A technician unplugs a rack cord from its outlet by this part, which also joins the cable to the rigid plug face. Distances run from the plug's mouth. The plug face ends in a flange, 32.8 x 24.8 mm, whose back is at 21.5 mm. Behind it come a neck of 24.5 x 15.6 mm up to 23 mm, a spigot of 26.5 x 17.6 mm up to 25 mm, and two thin fins, 24 mm wide with outer faces at z ±8.4, up to 54 mm. Midway between them lies a third fin, 1.8 mm thick and as long, which forks round the cable from 40.5 mm; a rib, 1.5 mm thick, joins it to the upper fin up to 39.5 mm and parts line from neutral. Three live or earthed crimps and their cores lie between the fins and must end up fully insulated. The cable has an 8.2 mm PVC jacket that starts at 52 mm; it can be pulled with 60 N and bent any way. Room: 37 x 28 mm, to 85 mm from the mouth. Indoors, flame-retardant, 200,000 a year.

Soft V-0 PVC, moulded over the plug face and cable together, insulates the crimps and makes both joints in one shot. It fuses to 24 mm of jacket, where 60 N gives 0.1 MPa of shear. At the front it fills the neck and bears on about 83 mm² of the spigot's step, at 0.7 MPa, so that joint doesn't depend on adhesion.

The grip starts against the flange and is 30 x 23.5 mm, drafted 1 degree from the middle parting plane. On both flat faces a scoop, 2 mm deep from 39 to 51 mm, rises to a steep ridge for the pull; 1.35 mm of PVC or more stays over the fins. Mould pins steady the fins and leave two 1.8 mm holes a side. Then the grip tapers into four ribs, 4 mm apart, which spread the cable's bend. A spine at either side keeps them from stretching apart.

The model, in CadQuery:

```python
"""C20 body."""

import math
import cadquery as cq

POLE_PITCH, EARTH_OFFSET = 13, 8
POLES = [(POLE_PITCH / 2, EARTH_OFFSET / 2), (-POLE_PITCH / 2, EARTH_OFFSET / 2), (0, -EARTH_OFFSET / 2)]
SHROUD_L = 21.5
BLADE_T = 2
DRAFT, CORE_DRAFT, EDGE_R = 1, 0.5, 0.5
LENGTH, GRIP_END, GRIP_H, BACK_W, BACK_H = 76, 58, 23.5, 21.5, 19
C20_GRIP_W, C20_GRIP_R, C20_RIDGE = 30, 5, 52.5
SCOOP_FROM, SCOOP_TO, SCOOP_DEPTH, SCOOP_R = 39, 51, 2, 4
C20_PANEL = (23.5, 38, 19)
PANEL_DEPTH = 0.4
PIN_X = 36.5
PIN_D = 1.8
C20_PINS = 19
RIBS, RIB_PITCH, RIB_T, RIB_R = 4, 4, 1.8, 2.5
RIB_W, RIB_H, RIB_STEP_W, RIB_STEP_H = 19.5, 18, 0.6, 0.4
SPINE_T, SLEEVE_D = 3, 11.5
WALL = 1.5
INSERT_H = 17.6
INNER_R = 0.8
FIN_W, MIDDLE_T, FIN_END, FORK_AT, FORK_W, FORK_R = 24, 1.8, 54, 40.5, 12.5, 2.5
BARRIER_END = 39.5
NECK_END, NECK_DEPTH, FLOOR_END, SPIGOT_END, SPIGOT_W, SPIGOT_WALL = 23, 1, 23.5, 25, 26.5, 1.9
BOX_H = 5
JOGGLE = 0.6
SHOULDER_W, SHOULDER_END, BARREL_D, CRIMP_AF = 8, 26, 3.4, 2.95
CRIMP_FROM, CRIMP_TO = 32, 37
CABLE_D, SPANS = 8.2, 50
CORE_D = 2.9
WIRE_D = 1.5
LAY_R = 1.7
STRIPPED = 38.5
JACKET_END = 52
CROTCH, CROTCH_D = 46, 4
CORE_BOWS = [0, 0, 3]  # earth lies slack, so that it fails last if the cable is torn out
C19_AT, C19_TURN = (-87, -17, 21), (26, 5.5, -18)
C20_AT, C20_TURN = (-76.5, -64.5, 22.5), (43, 6, 58)
TRACK = [
    (-5.5, 20.5, 8.5), (16.5, 24, 10.5), (36.5, 29, 11), (56, 38, 10.5), (74, 50.5, 9.5), (90.5, 68, 8.5), (100.5, 93.5, 8), (97.5, 118, 6),
    (82, 133, 4), (63.5, 131, 1.5), (48, 113, 0), (37, 83, 1.5), (28, 55, 3), (16, 33, 2), (2, 14, 0.5), (-12.5, -0.5, 0),
    (-30.5, -9, 0), (-56.5, -21.5, 0.5), (-76, -22.5, 0.5), (-90.5, -14.5, 0), (-99, -1.5, 0), (-95.5, 12, 0), (-74.5, 24.5, 0), (-51.5, 26.5, 0),
    (-28.5, 26, 0.5), (-7.5, 29, 3), (8, 37.5, 6.5), (21, 57.5, 9), (30, 86.5, 5.5), (43.5, 124, 0.5), (61.5, 147.5, 1.5), (81, 153, 3.5),
    (99.5, 143, 3.5), (108.5, 117.5, 1.5), (104, 92, 0.5), (88.5, 66.5, 0), (68, 51.5, 0), (43.5, 39.5, 0.5), (20, 22, 2.5), (-1, 2.5, 8),
]


def pose(at, yaw, pitch, roll):
    return (
        cq.Location(at)
        * cq.Location((0, 0, 0), (0, 0, 1), yaw)
        * cq.Location((0, 0, 0), (0, 1, 0), pitch)
        * cq.Location((0, 0, 0), (1, 0, 0), roll)
    )


def spot(place, x, y=0, z=0):
    return cq.Vector(*(place * cq.Location((x, y, z))).toTuple()[0])


C19_END, C20_END = pose(C19_AT, *C19_TURN), pose(C20_AT, *C20_TURN)
POCKET_H = BOX_H + 2 * JOGGLE
FIN_GAP = EARTH_OFFSET + POCKET_H  # only sets FIN_Z, where the pin holes end, inside the outer fins
FIN_Z = (FIN_GAP + WALL) / 2
RELIEF_FROM, RELIEF_L = GRIP_END - 1, RIBS * RIB_PITCH + 1


def rounded(w, h, r):
    return cq.Sketch().rect(w, h).vertices().fillet(r)


def prism(x0, x1, w, h, r, taper=0, at=(0, 0)):
    """A rounded rectangle at x0, drawn to x1; it narrows by taper."""
    return cq.Workplane("YZ", origin=(x0, *at)).placeSketch(rounded(w, h, r)).extrude(x1 - x0, taper=taper)


def rod(x0, length, d):
    return cq.Workplane("YZ", origin=(x0, 0, 0)).circle(d / 2).extrude(length)


def half_bar(x0, x1, w, h, r, eased=False):
    """The upper half of a bar, drafted off the parting plane; eased: the edges of its ends are rounded."""
    half = (
        cq.Workplane("XY", origin=((x0 + x1) / 2, 0, 0))
        .rect(x1 - x0, w)
        .extrude(h / 2, taper=DRAFT)
        .edges("|X and >Z")
        .fillet(r)
    )
    if eased:
        for end in ("<X", ">X"):
            half = half.faces(end).edges("not <Z").fillet(EDGE_R)
    return half


def half_grip(start, ridge, w, r, panel, pins):
    """The upper half of a grip with its bend relief."""
    front = half_bar(start, ridge, w, GRIP_H, r)
    back = half_bar(ridge, GRIP_END, BACK_W, BACK_H, RIB_R)
    ends = [bar.faces(">X").val().outerWire() for bar in (front, back)]
    grip = front.union(cq.Workplane(obj=cq.Solid.makeLoft(ends, True)))

    # for the thumb: a gentle way in, a steep ridge to pull on
    above, floor = GRIP_H / 2 + 1, GRIP_H / 2 - SCOOP_DEPTH
    scoop = (
        cq.Sketch()
        .polygon([
            (SCOOP_FROM - 2, above), (SCOOP_FROM + 2 * SCOOP_DEPTH, floor),
            (SCOOP_TO - SCOOP_DEPTH, floor), (SCOOP_TO + 1, above), (SCOOP_FROM - 2, above),
        ])
        .vertices("<Y")
        .fillet(SCOOP_R)
    )
    grip = grip.cut(cq.Workplane("XZ").placeSketch(scoop).extrude(w, both=True))

    # rating panel
    grip = grip.cut(
        cq.Workplane("XY", origin=((panel[0] + panel[1]) / 2, 0, GRIP_H / 2))
        .placeSketch(rounded(panel[1] - panel[0], panel[2], 1))
        .extrude(-PANEL_DEPTH)
    )

    # left by the pins that steady the fins
    grip = grip.cut(
        cq.Workplane(cq.Plane((PIN_X, 0, GRIP_H / 2), (1, 0, 0), (0, 0, -1)))
        .rarray(1, pins, 1, 2)
        .circle(PIN_D / 2)
        .extrude(GRIP_H / 2 - FIN_Z, taper=DRAFT)
    )

    for k in range(RIBS):
        x = GRIP_END + (k + 1) * RIB_PITCH
        grip = grip.union(
            half_bar(x - RIB_T, x if k < RIBS - 1 else LENGTH, RIB_W - k * RIB_STEP_W, RIB_H - k * RIB_STEP_H, RIB_R, eased=True)
        )

    # a spine ties the ribs on either side
    wide = RIB_W / 2 + RIB_STEP_W
    narrow = wide - RELIEF_L * RIB_STEP_W / 2 / RIB_PITCH
    spine = (
        cq.Workplane("XY", origin=(RELIEF_FROM, 0, 0))
        .polyline([(0, -wide), (RELIEF_L, -narrow), (RELIEF_L, narrow), (0, wide)])
        .close()
        .extrude(SPINE_T / 2, taper=DRAFT)
    )
    return grip.union(spine)


def middle_fin(start):
    """It parts earth from line and neutral, and forks round the cable"""
    fork = (
        cq.Sketch()
        .polygon([
            (FORK_AT, 0.5 - FORK_W / 2), (FIN_END, -FORK_W / 2), (FIN_END, FORK_W / 2),
            (FORK_AT, FORK_W / 2 - 0.5), (FORK_AT, 0.5 - FORK_W / 2),
        ])
        .vertices("<X")
        .fillet(FORK_R)
    )
    return prism(start, FIN_END, FIN_W, MIDDLE_T, 0.4, CORE_DRAFT).cut(
        cq.Workplane("XY").placeSketch(fork).extrude(MIDDLE_T, both=True)
    )


def shroud_back():
    """The shroud's neck and spigot, with the fins that core out the grip."""
    gap = INSERT_H - 2 * SPIGOT_WALL
    z = (gap + WALL) / 2
    back = (
        prism(SHROUD_L, NECK_END, SPIGOT_W - 2 * NECK_DEPTH, INSERT_H - 2 * NECK_DEPTH, INNER_R)  # the PVC keys into this neck
        .union(prism(NECK_END, SPIGOT_END, SPIGOT_W, INSERT_H, WALL))
        .cut(prism(FLOOR_END, SPIGOT_END, SPIGOT_W - 2 * SPIGOT_WALL, gap, 0.4))
    )
    for side in (1, -1):
        back = back.union(prism(FLOOR_END, FIN_END, FIN_W, WALL, 0.4, CORE_DRAFT, (0, side * z)))
    # under the upper fin a rib parts line from neutral
    back = back.union(prism(FLOOR_END, BARRIER_END, WALL, z, 0.4, CORE_DRAFT, (0, z / 2)))
    return back.union(middle_fin(FLOOR_END))


def blade_back():
    """A blade's shoulder and crimped barrel, and the bare wire behind them."""
    shoulder = rod(FLOOR_END, SHOULDER_END - FLOOR_END, SHOULDER_W).intersect(
        cq.Workplane("XY").box(2 * SHOULDER_END, 2 * SHOULDER_W, BLADE_T)
    )
    # the seamless barrel, crimped to a hexagon round the strands
    crimp = (
        cq.Workplane("YZ", origin=(CRIMP_FROM, 0, 0))
        .polygon(6, CRIMP_AF / math.cos(math.radians(30)))
        .extrude(CRIMP_TO - CRIMP_FROM)
    )
    return (
        shoulder
        .union(rod(SHOULDER_END, CRIMP_FROM - SHOULDER_END, BARREL_D))
        .union(crimp)
        .union(rod(CRIMP_TO, STRIPPED - CRIMP_TO, WIRE_D))
    )


def arcs(curve, spans):
    """A curve laid out as pairs of tangent arcs."""
    points = [curve.startPoint(), *[curve.positionAt(k / spans) for k in range(1, spans)], curve.endPoint()]
    stations = [(point, curve.tangentAt(k / spans)) for k, point in enumerate(points)]
    edges = []
    for (p, u), (q, v) in zip(stations, stations[1:]):
        ahead, square = (q - p).dot(u + v), (q - p).Length ** 2
        reach = square / (ahead + math.sqrt(ahead**2 + 2 * (1 - u.dot(v)) * square))
        joint = (p + q + (u - v) * reach) * 0.5
        edges += [
            cq.Edge.makeTangentArc(p, u, joint),
            cq.Edge.makeTangentArc(joint, (q - v * reach - joint).normalized(), q),
        ]
    return edges


def blend(before, after, through=()):
    return cq.Edge.makeSpline(
        [before.endPoint(), *through, after.startPoint()],
        [before.tangentAt(1), after.tangentAt(0)],
        scale=False,
    )


def cable_path():
    first = cq.Edge.makeLine(spot(C19_END, JACKET_END), spot(C19_END, LENGTH))
    last = cq.Edge.makeLine(spot(C20_END, LENGTH), spot(C20_END, JACKET_END))
    track = [cq.Vector(x, y, lift + CABLE_D / 2) for x, y, lift in TRACK]
    return cq.Wire.assembleEdges([first, *arcs(blend(first, last, track), SPANS), last])


def core_lay(path, pole):
    """A core's twisted run through the jacket, seen from the C20 end."""
    points = []
    for k in range(4 * SPANS + 1):
        t = k / (4 * SPANS)
        x, y, z = path.tangentAt(t).toTuple()
        roll = C19_TURN[2] - t * (C19_TURN[2] + C20_TURN[2]) + 30 + 120 * pole
        place = pose(path.positionAt(t).toTuple(), math.degrees(math.atan2(y, x)), -math.degrees(math.asin(z)), roll)
        points.append(spot(place, 0, LAY_R))
    return cq.Edge.makeSpline(points).moved(C20_END.inverse)


def fanned_core(path, pole):
    """A core between the jacket and its crimp, its middle pushed aside by its bow."""
    y, z = POLES[pole]
    lay = core_lay(path, pole)
    last = cq.Edge.makeLine(cq.Vector(STRIPPED, -y, z), cq.Vector(CRIMP_TO, -y, z))
    bow = CORE_BOWS[pole]
    middle = [(lay.endPoint() + last.startPoint()) * 0.5 + cq.Vector(0, bow, 0)] if bow else []
    run = cq.Wire.assembleEdges(arcs(blend(lay, last, middle), 1 + len(middle)))
    ring = cq.Wire.makeCircle(CORE_D / 2, lay.endPoint(), lay.tangentAt(1))
    return cq.Workplane(obj=cq.Solid.sweep(ring, [], run))


def c20_insert():
    # the jacket, and the cone where the cores run together
    jacket = (
        cq.Workplane("XY")
        .polyline([
            (CROTCH, 0), (JACKET_END + LENGTH / 2, 0), (JACKET_END + LENGTH / 2, CABLE_D / 2),
            (JACKET_END, CABLE_D / 2), (CROTCH, CROTCH_D / 2),
        ])
        .close()
        .revolve(360, (0, 0, 0), (1, 0, 0))
    )
    insert = shroud_back().union(jacket)
    path, blade = cable_path(), blade_back()
    for pole, (y, z) in enumerate(POLES):
        insert = insert.union(blade.translate((0, -y, z))).union(fanned_core(path, pole))
    return insert


def c20_outside():
    return (
        half_grip(SHROUD_L - 1, C20_RIDGE, C20_GRIP_W, C20_GRIP_R, C20_PANEL, C20_PINS)
        .cut(cq.Workplane("YZ").rect(2 * C20_GRIP_W, 2 * GRIP_H).extrude(SHROUD_L))
        .mirror("XY", union=True)  # the underside is like the top
        .union(rod(RELIEF_FROM, RELIEF_L, SLEEVE_D))
    )


result = c20_outside().cut(c20_insert())  # the PVC buries crimps, cores and jacket
```
